The underside of a heated aluminium rack loses warmth to the cool plate that carries it. Cover it.

Measured in mm from the rack's centre line (x) and its front end (y):
- The underside is flat, 160 wide and 219 long, and runs at up to 70 C.
- The carrying plate lies 8 below it and moves with it, so nothing rubs.
- Four spacers, 10 across, fill that gap at x ±74, y 46 and 161.
- Insulation 6 thick on the rack's side walls, whose outer faces are at x ±62, ends above the underside's flanges.
- A front panel adjoins at y 0, and a rear wall at y 219.
- The rack shakes at 20 Hz with 1 mm radius; the cover must not work loose.
- Loss through it: no more than 12 W at 45 degrees of difference.
- One for each of 300 instruments a year.

A flat pad of foam, 136 x 218 x 6 mm, does this. It is cut with a steel-rule die and bonded over its whole face, so shaking has no free edge to work on.

The 8 mm gap sets the thickness. 6 mm leaves 2 mm of air above the carrying plate, so the pad is never squeezed and heat is not led straight across.

With a conductivity of about 0.04 W/mK the loss is 0.04 x 0.136 x 0.218 x 45 / 0.006 = 9 W, under the 12 allowed.

The width is as much as the spacers allow. Their inner sides are at x ±69 and the pad ends at ±68, in line with the side insulation's outer faces. Lengthwise it stops 0.5 mm short of each end, so it does not hold the front panel or the rear wall off the rack. The corners have a 2 mm radius.

CAD program (CadQuery, mm):

```python
"""Deck insulation.

The rack's front end, y 0 in the brief, is at y = 29 here.
z = 0 is the pad's lower face; the upper face is bonded to the rack.
"""

import cadquery as cq

SURROUND_Y = 23
SURROUND_T = 6
RACK_Y = SURROUND_Y + SURROUND_T
RACK_W = 124
RACK_L = 219
MID_Y = RACK_Y + RACK_L / 2
FOAM_T = 6
CUTOUT_AT = (0, 170)
top = False

foam = (
    cq.Workplane("XY", origin=(0, MID_Y, 0))
    .rect(RACK_W + 2 * FOAM_T, RACK_L - 1)
    .extrude(FOAM_T)
    .edges("|Z")
    .fillet(2)
)
if top:
    cutout = (
        cq.Workplane("XY")
        .center(*CUTOUT_AT)
        .rect(20, 36)
        .extrude(FOAM_T)
        .edges("|Z")
        .fillet(4)
    )
    foam = foam.cut(cutout)

result = foam
```
